Seal wanted for the bottom outlet of a 30 L spray tank on a drone. A cup screws onto the outlet and is taken off often, to clean the filter.

Interfaces, from the outlet's axis:
- Above: the outlet's flat flange, 72 mm across.
- Below: the cup's flat rim, 72 mm outside, 60 mm inside.
- The outlet's 60 mm male thread passes through the seal, which must go on over it. Between the flange and the thread the neck is only 57 mm across, for a length of 4 mm, and the seal lies there.
- The cup is tightened by hand, so the gap closes as far as the seal lets it.

It holds back about half a metre of liquid, and must let no air in when the pumps suck. Water-based crop sprays and liquid fertiliser touch it all day. 400 a year, plus spares.

Two flat rims and a pressure of about 0.05 bar call for a flat ring; a groove for a round seal would only collect residue. I cut it from 2 mm EPDM sheet, which stands up to water-based sprays and fertiliser, on a steel-rule die.

The outside matches the rims at 72 mm, so nothing sticks out to be pinched as long as the ring lies central. The hole is 60.4 mm, just enough to pass over the 60 mm thread. The thread doesn't centre the ring once it is home, because the neck there is only 57 mm across: the ring can lie up to 1.7 mm off centre, and stick out by as much. A central ring has a band 5.8 mm wide on a 6 mm rim; at worst 4.1 mm of it is left on the rim, which still seals. Push the ring flush with the cup's rim before the cup is tightened.

Hand-tightening needs to squeeze it by only about 0.3 mm, or 15 %. The ring is the same on both sides, so it can't be put in upside down after cleaning.

CAD program (FreeCAD, mm):

```python
"""Outlet gasket."""

import FreeCAD as App
import Part
from FreeCAD import Vector

GASKET_T = 2
OUTLET_D = 72
OUTLET_THREAD = 60


def washer(outside, inside, thickness):
    ring = Part.makeCylinder(outside / 2, thickness)
    return ring.cut(Part.makeCylinder(inside / 2, thickness))


OUTLET_GASKET = (OUTLET_D, OUTLET_THREAD + 0.4)


def make_outlet_gasket():
    return washer(*OUTLET_GASKET, GASKET_T)


result = make_outlet_gasket()
Part.show(result)
```
